We need the spinning disc that breaks pesticide into droplets under a spray drone. It turns at 12,000 rpm and handles 15 L a minute; its motor gives 0.5 N m.

Datum: the hub's lower flange face, on the shaft's axis.
- The hub's flange, 22 mm across, sits on top of the disc. A 9.94 mm spigot reaches 2 mm down from it, and a washer closes on the spigot's end.
- Three M3 screws come up from below on an 8 mm radius.
- Liquid falls on the top face between 12 and 14.5 mm from the axis.
- A fixed guard, 80 mm across, ends 2.5 mm above the datum at its rim. Don't touch it or stick out past it.
- Droplets should leave evenly all round.
- Exposed to farm chemicals and grit. Crews replace it when worn. 4,000 a year with the machines.

Torque sets the diameter. Liquid leaving the rim takes mass flow x speed x radius squared: 0.25 kg/s x 1,257 rad/s x 0.039² m² = 0.48 N m. So 78 mm is about the largest disc that the motor can feed, and it stays inside the guard.

Smooth plastic would let the liquid slip, so 36 radial vanes carry it from 18 mm out to 38 mm. They start outside the wetted band, which lets the liquid spread first. They are 1.2 mm thick and 1.6 mm high, 0.9 mm under the guard.

The plate is 2 mm thick, to match the spigot, with a 10.1 mm bore that centres it. The three screws take about 20 N each. At 49 m/s the rim's pull makes only about 3 MPa at the bore, so plastic will do. Acetal is moulded in one shot, vanes included, which makes it cheap enough to throw away.

The model, in CadQuery:

```python
"""Atomizer disc. Radial vanes fling the liquid off the rim. z points up, and the brief's datum lies at z = -426."""

from math import cos, radians, sin
import cadquery as cq

DISC_D = 80
DISC_Z = -426
CLEAR = {2.5: 2.9, 3: 3.4, 4: 4.5, 5: 5.5, 6: 6.6, 8: 9}


def polar(r, angle):
    return r * cos(radians(angle)), r * sin(radians(angle))


DISC_T = 2
DISC_PILOT = 10
DISC_SCREWS = [polar(8, 120 * k) for k in range(3)]
DISC_FOOT = DISC_Z - DISC_T

disc = (
    cq.Workplane("XY", origin=(0, 0, DISC_FOOT))
    .circle((DISC_D - 2) / 2)
    .circle((DISC_PILOT + 0.1) / 2)
    .pushPoints(DISC_SCREWS)
    .circle(CLEAR[3] / 2)
    .extrude(DISC_T)
)

vanes = (
    cq.Workplane("XY", origin=(0, 0, DISC_Z))
    .polarArray(DISC_D / 2 - 12, 0, 360, 36)
    .rect(20, 1.2)
    .extrude(1.6)
)

result = disc.union(vanes)
```
